- What it does: lifts a robot's pan-tilt camera head above the hull's lid and hides the cables that rise to it.
- Datum: the pan axis, and the top of two seats on the lid. Each seat is 1.2 mm thick, 24 mm wide and 160 mm long, with its middle at x ±94. M6 screws come up through the lid at x ±94, y ±60.
- Above: a 174 mm square plate, its underside 101 mm over the seats, with M6 screws from above at ±73, ±73. Four M6 screw heads, 10 mm across, hang below it on a 110 mm circle, and rain drains through it 48 mm from the axis.
- Inside: two cable plugs, 31 mm high, and cables that loop out to 68 mm from the axis in x and 75 mm in y.
- Load: a 10 kg head, centre of mass 225 mm above the seats, 3 g sideways.
- Room: 130 mm from the axis to each side.
- Outdoors; 100 a year.

The head needs a stiff hollow foot that lets water out. A casting would need a pattern for a plain shape, so I fold it from 1.9 mm aluminium 5052 and weld and grind the four corners.

The top is 180 mm square, to carry the plate, and the sides spread to 222 mm at the bottom. Two opposite sides turn in 30 mm as feet over the seats. The other two end higher, by 0.5 mm at their outer edge and 0.1 mm at the inner one, as the sloping sheet is cut square. They pass outside the seats and stand 1.3 mm over the lid, so they never bear, and rain runs out under them.

At 3 g the moment is 294 N × 0.225 m = 66 N m. Along the feet, where the screws stand only 120 mm apart, that is 550 N on a pair, or 275 N a screw; across them, over 188 mm, it is 175 N a screw. It is worst askew, when one screw takes a share of both: at most √(275² + 175²) = 326 N, about 15 mm inside the wall. If only 60 mm of foot works at each screw, the sheet sees some 135 MPa. 5052-H32 yields at no less than about 160 MPa, so it holds.

A 126 mm hole in the top clears the hanging screw heads, the cables and the drain water. Self-clinching M6 nuts in top and feet let every screw be driven from outside.

The part in build123d (millimetres):

```python
"""Pedestal."""

import math
from build123d import *

FOIL = 1.21
THIN = 1.9
PLATE = 4.76
SEAM = 0.15  # half the gap at a corner that is welded shut
RELIEF = 1.2  # round relief where two bends meet
CLINCH = {4: (5.4, 7.9, 2), 5: (6.4, 8.7, 2), 6: (8.7, 11, 4)}  # self-clinching nuts: shank, body, height
LID_Z = 404
FOOT_Z = LID_Z + FOIL
BEAM_Y = 60
BASE_Z = 511
PEDESTAL_FOOT, PEDESTAL_TOP, PEDESTAL_LIP, PEDESTAL_FEET = 222, 180, 30, 94
HEAD_PLATE_HOLES = 73
BASE_PCD = 110
SIGNS = (-1, 1)
QUARTERS = [(sx, sy) for sy in SIGNS for sx in SIGNS]


def corners(x, y):
    return [(sx * x, sy * y) for sx, sy in QUARTERS]


HIGH = (Align.CENTER, Align.CENTER, Align.MAX)
UP = (0, 0, 1)
DOWN = (0, 0, -1)
EAST = (1, 0, 0)


def on(point, normal=UP):
    """A place on a face, with z out of the face."""
    return Location(Plane(point, z_dir=normal))


def level(points, z, normal=UP):
    return [on((x, y, z), normal) for x, y in points]


def holes(places, d, depth):
    with Locations(*places):
        Cylinder(d / 2, depth, align=HIGH, mode=Mode.SUBTRACT)


def rounded(outline):
    """A polygon whose corners (x, y, r) are rounded."""
    with BuildSketch() as flat:
        Polygon(*[p[:2] for p in outline], align=None)
        for x, y, r in (p for p in outline if len(p) == 3):
            fillet(flat.vertices().sort_by_distance((x, y, 0))[0], r)
    return flat.sketch


def wall(plane, outline, t):
    """A flat of sheet that lies on the plane."""
    extrude(plane * rounded(outline), amount=t, dir=plane.z_dir)


def fold(plane, a, b, angle, t, r=None):
    """A bend along the edge a-b of the flat on its left, toward the plane's normal if positive. Gives the flange's plane, with y away from the bend."""
    r = r or t
    a, b, normal = plane.from_local_coords(a), plane.from_local_coords(b), plane.z_dir
    along, middle = (b - a).normalized(), (a + b) / 2
    centre = middle + normal * (t + r if angle > 0 else -r)
    axis = Axis(centre, -along if angle > 0 else along)
    revolve(Face(Wire.make_polygon([a, b, b + normal * t, a + normal * t])), axis, abs(angle))
    spin = Axis((0, 0, 0), axis.direction)
    return Plane(centre + (middle - centre).rotate(spin, abs(angle)), x_dir=-along, z_dir=normal.rotate(spin, abs(angle)))


def symmetric(side):
    return side + [(-x, y) for x, y in side[::-1]]


def pan(plane, outline, sections, t, every=1):
    """A sheet pan whose corners are welded. sections: for each side in turn, its outside as (out, deep) from the edge of the bottom. every=2 leaves each second side open."""
    mitre, sides = math.tan(math.pi / len(outline)), []
    for k, (a, b) in enumerate(zip(outline, outline[1:] + outline[:1])):
        path = [(0, 0), *sections[k % len(sections)]]
        slopes = [0, *[math.atan2(q[1] - p[1], q[0] - p[0]) for p, q in zip(path, path[1:])]]
        backs = [2 * t * math.tan((q - p) / 2) for p, q in zip(slopes, slopes[1:])] + [0]
        sides.append((Vector(a), Vector(b), path, slopes, backs))
    edges = []
    for a, b, path, slopes, backs in sides:
        along = (b - a).normalized()
        inward = Vector(-along.Y, along.X) * backs[0]
        edges.append((a + inward + along * backs[0] * mitre, b + inward - along * backs[0] * mitre, along))
    with BuildSketch() as bottom:
        Polygon(*[(a.X, a.Y) for a, _, _ in edges], align=None)
        with Locations(*[a for a, _, _ in edges]):
            Circle(RELIEF, mode=Mode.SUBTRACT)
    extrude(plane * bottom.sketch, amount=t, dir=plane.z_dir)
    for (a, b, path, slopes, backs), (p, q, along) in zip(sides[::every], edges[::every]):
        runs = [math.dist(u, v) - backs[i] - backs[i + 1] for i, (u, v) in enumerate(zip(path, path[1:]))]
        half = lambda i, s: (b - a).length / 2 - SEAM + mitre * (path[i][0] + (backs[i] + s) * math.cos(slopes[i + 1]) - t * math.sin(slopes[i + 1]))
        p, q, leg = p + along * RELIEF, q - along * RELIEF, plane
        start, end, root = (p.X, p.Y), (q.X, q.Y), (q - p).length / 2
        for i, run in enumerate(runs):
            leg = fold(leg, start, end, math.degrees(slopes[i + 1] - slopes[i]), t)
            tip = half(i, run) if i + 1 == len(runs) else min(half(i, run), half(i + 1, 0))
            side = [(root, 0), *([(half(i, 2), 2)] if half(i, 0) - root > 0.5 else []), (tip, run)]
            wall(leg, symmetric(side), t)
            start, end, root = (tip, run), (-tip, run), tip


def rectangle(x, y, r=0):
    return [(u, v, r) if r else (u, v) for u, v in ((x, -y), (x, y), (-x, y), (-x, -y))]


def roof(z):
    """The outside of a pan that stands open side down."""
    return Plane((0, 0, z), x_dir=EAST, z_dir=DOWN)


PEDESTAL_H = BASE_Z - PLATE - FOOT_Z

out, top = (PEDESTAL_FOOT - PEDESTAL_TOP) / 2, PEDESTAL_TOP / 2
short = 1 - 0.5 / PEDESTAL_H
with BuildPart() as pedestal:
    pan(roof(PEDESTAL_H), rectangle(top, top), [[(out, PEDESTAL_H), (out - PEDESTAL_LIP, PEDESTAL_H)], [(out * short, PEDESTAL_H * short)]], THIN)
    holes([on((0, 0, PEDESTAL_H))], BASE_PCD + 16, THIN)
    holes(level(corners(HEAD_PLATE_HOLES, HEAD_PLATE_HOLES), PEDESTAL_H), CLINCH[6][0], THIN)
    holes(level(corners(PEDESTAL_FEET, BEAM_Y), 0, DOWN), CLINCH[6][0], THIN)

result = pedestal.part
```
